Making a fist presses this part, and it works a radio switch in a flat case in a glove's palm pocket. Measure from the middle of the case's rim, with heights from the rim. The case is 78 × 30 mm with 7 mm corners and 1.2 mm walls; each long wall has windows 6.6 mm long at x = ±24, with their upper edge at −4.6. A circuit board, 44 × 24 mm, is centred on x = 15.6 with its top at −3.6, and must be held down. Two ribs of the case carry it from below, at x = 3 and 27.6. The switch is at (3, 0) with its button's top at −0.1; it needs 3.5 N, makes after 0.4 mm and bottoms at 0.6. A cross wall at x = −7.75 to −6.55 has its top at −1.2. A battery from x = −35 to −8.5 must never be pressed; two case walls beside it, at y = ±8.6, reach the rim and carry the lid there. The fingers must find the spot through cloth. 30,000 a year.

A fist can press much harder than 3.5 N, so the lid must give a little and then stop on something solid. I cut a tongue, 36 × 18 mm, out of a 1.2 mm ABS lid. It is rooted at x = 28.2, and its tip ends at −7.75, short of the battery.

A hollow boss, 25 × 16 mm and 1.6 mm high, lets the fingers find it. The boss stiffens the tongue, so the bending falls in the last 10 mm before the root, at about 0.3 % strain.

A 3 mm pip stands 0.2 mm above the button. Two posts beside the switch land on the board after 0.8 mm, just as the button bottoms, and the tip reaches the cross wall at about the same moment. They take the rest of the force.

Four pegs hold the board down. Four hooks, 6 mm wide and 0.8 mm thick, snap into the windows. They bend 0.3 mm over 4.7 mm: 1.5 × 0.8 × 0.3 / 4.7² = 1.6 % strain, which ABS bears at assembly.

The part in build123d (millimetres):

```python
"""Sensor lid. A fist presses the boss on its tongue, whose pip works the switch. Two posts then land on the board, over a rib, and the tip on the case's bulkhead; they take the rest of the force."""

from math import radians, tan
from build123d import *

DRAFT = 1
FINE_DRAFT = 0.6  # ribs and bores
SENSOR_L, SENSOR_W, SENSOR_H, SENSOR_R, SENSOR_WALL = 78, 30, 7, 7, 1.2  # it fills the pouch
CARD_X = 15.6
CARD_L = 44
CARD_W = 24
CARD_Z = 2.4
CARD_T = 1
SWITCH_W, BUTTON_X, BUTTON_H, BUTTON_GAP = 6.2, 3, 3.5, 0.2
BUTTON_TRAVEL = 0.6  # the switch makes at 0.4, and its rubber stem takes the rest
BOSS_L, BOSS_W, BOSS_H = 25, 16, 1.6  # raised on the lid's tongue, so that a finger of the fist finds it
TONGUE_L, TONGUE_W, TONGUE_SLOT = 36, 18, 1
BULKHEAD_T = 1.2
HOOKS, HOOK_W, HOOK_WALL, HOOK_DROP, HOOK_BARB = (-24, 24), 6, 0.8, 4.7, 0.4  # the lid's snap hooks, on both long sides; they bend 0.3, at 1.6 % strain


def turned(profile, axis="z"):
    """A profile of (radius, place) turned about z or y."""
    with BuildPart() as part:
        with BuildSketch(Plane.XZ if axis == "z" else Plane.XY):
            Polygon(*profile, align=None)
        revolve(axis=Axis.Z if axis == "z" else Axis.Y)
    return part.part


def rod(d, start, end, axis="z", draft=0):
    """A round post or pin, d across at its start, that narrows toward its end."""
    return turned([(0, start), (d / 2, start), (d / 2 - abs(end - start) * tan(radians(draft)), end), (0, end)], axis)


def raised(sketch, start, end, draft=FINE_DRAFT, axis="z"):
    """A sketch extruded from start to end along z or y, narrowing as it goes."""
    plane = Plane.XY.offset(start) if axis == "z" else Plane.XZ.offset(-start)
    ahead = Vector(0, 0, end - start) if axis == "z" else Vector(0, end - start, 0)
    with BuildPart() as part:
        for face in sketch.faces():
            face = plane * face
            extrude(face if face.normal_at().dot(ahead) > 0 else -face, abs(end - start), taper=draft)
    return part.part


def oblong(width, length, corner=0, at=(0, 0)):
    with BuildSketch() as sketch:
        with Locations(at):
            RectangleRounded(width, length, corner) if corner else Rectangle(width, length)
    return sketch.sketch


CARD_PEGS = [(CARD_X + i * (CARD_L / 2 - 4), k * (CARD_W / 2 - 1)) for i in (-1, 1) for k in (-1, 1)]
TONGUE_TIP = CARD_X - CARD_L / 2 - 0.15 - BULKHEAD_T  # no part of the tongue lies over the cell
BOSS_X = TONGUE_TIP + 1 + BOSS_L / 2


def boss_room():
    return raised(oblong(BOSS_L - 2 * SENSOR_WALL, BOSS_W - 2 * SENSOR_WALL, 5 - SENSOR_WALL, (BOSS_X, 0)), 0, BOSS_H, DRAFT)


board = CARD_Z + CARD_T - SENSOR_H
with BuildPart() as lid:
    add(raised(oblong(SENSOR_L, SENSOR_W, SENSOR_R), 0, SENSOR_WALL, DRAFT))
    with BuildSketch():
        add(oblong(TONGUE_L + TONGUE_SLOT, TONGUE_W + 2 * TONGUE_SLOT, at=(TONGUE_TIP + (TONGUE_L - TONGUE_SLOT) / 2, 0)))
        add(oblong(TONGUE_L, TONGUE_W, at=(TONGUE_TIP + TONGUE_L / 2, 0)), mode=Mode.SUBTRACT)
    extrude(amount=SENSOR_WALL, mode=Mode.SUBTRACT)
    add(raised(oblong(BOSS_L, BOSS_W, 5, (BOSS_X, 0)), SENSOR_WALL, SENSOR_WALL + BOSS_H, DRAFT))
    fillet(lid.edges().group_by(Axis.Z)[-1], 1)
    add(boss_room(), mode=Mode.SUBTRACT)
    with Locations((BUTTON_X, 0)):
        add(rod(3, BOSS_H, board + BUTTON_H + BUTTON_GAP, draft=DRAFT))
    for side in (-1, 1):
        add(raised(oblong(1.4, 3.4, at=(BUTTON_X, side * (SWITCH_W / 2 + 2.4))), BOSS_H, board + BUTTON_GAP + BUTTON_TRAVEL))
    with Locations(*CARD_PEGS):
        add(rod(1.8, 0, board, draft=DRAFT))
    add(raised(oblong(1, SENSOR_W - 2 * SENSOR_R, at=(SENSOR_WALL + 0.6 - SENSOR_L / 2, 0)), 0, -1, 0))
    back, tip = SENSOR_W / 2 - SENSOR_WALL - 0.1, -HOOK_DROP - 0.9
    for x in HOOKS:
        with BuildSketch(Plane.YZ.offset(x)):
            Polygon((back - HOOK_WALL - 0.4, 0), (back - HOOK_WALL - 0.05, -0.4), (back - HOOK_WALL + 0.05, tip), (back, tip), (back + HOOK_BARB, -HOOK_DROP - 0.2), (back + HOOK_BARB, -HOOK_DROP), (back, -HOOK_DROP), (back, 0), align=None)
            mirror(about=Plane.YZ)
        extrude(amount=HOOK_W / 2, both=True)

result = lid.part
```
